A laser scanner looks out through a slot in a robot's nose, and this bracket sets its height. The scanner weighs 220 g, is 54 × 54 in plan, and has two M4 threads in its underside, 36 apart across the robot. That underside must stand 14 mm above the robot's 6 mm steel floor plate, level, with the scanner's middle as datum.

The plate can be tapped where you like. You have 30 mm behind the datum, 42 ahead and 90 to each side. Scanner and bracket are joined on the bench and then go in together, so the last screws must be reached from above. Expect knocks of 10 g when the robot crosses a sill. Dry air; 200 a year.

Ten g on 220 g is only 22 N, so height and access decide the shape. I bend a hat from 2 mm steel sheet: a top 64 wide with its upper face at 14, two short legs, and an ear on each side.

The 12 mm under the top take the heads of the two M4 screws, which are driven from below on the bench. The ears reach out to ±54 and have 5.5 mm holes at ±47. These lie 20 mm outside the scanner's case, so a driver comes straight down on them.

The strip is 50 long, nearly the scanner's own length, which keeps it from nodding. A milled block would need deep pockets for the same screws. Here four bends and four holes do the work. Powder coat protects the mild steel.

The part in build123d (millimetres):

```python
"""Scanner saddle."""

from build123d import *

CLEAR = {3: 3.4, 4: 4.5, 5: 5.5, 6: 6.6}  # clearance holes
SKIRT_Z = 85
BASE_T = 6
BASE_TOP = SKIRT_Z + BASE_T
SCANNER_Z = 105
SCANNER_HOLES = 36
SADDLE_L, SADDLE_W, SADDLE_T, SADDLE_EAR = 50, 64, 2, 24
SADDLE_SCREW_Y = SADDLE_W / 2 + 15


def folded(points, thickness, radius):
    """Section of a bent sheet whose middle line runs through the points; radius is the inner one."""
    with BuildSketch() as section:
        with BuildLine():
            FilletPolyline(*points, radius=radius + thickness / 2)
        trace(line_width=thickness)
    return section.sketch


def hat_line(width, height, thickness, ear):
    """Middle line of a strap that stands on z = 0 over a room of that width and height."""
    x, low, high = (width + thickness) / 2, thickness / 2, height + thickness / 2
    return [(-width / 2 - ear, low), (-x, low), (-x, high), (x, high), (x, low), (width / 2 + ear, low)]


def saddle_line():
    return hat_line(SADDLE_W - 2 * SADDLE_T, SCANNER_Z - BASE_TOP - SADDLE_T, SADDLE_T, SADDLE_EAR)


with BuildPart() as saddle:
    extrude(Plane.XZ * folded(saddle_line(), SADDLE_T, SADDLE_T), amount=SADDLE_L / 2, both=True)
    for d, pitch in ((5, 2 * SADDLE_SCREW_Y), (4, SCANNER_HOLES)):
        with GridLocations(pitch, 0, 2, 1):
            Hole(CLEAR[d] / 2)

result = saddle.part
```
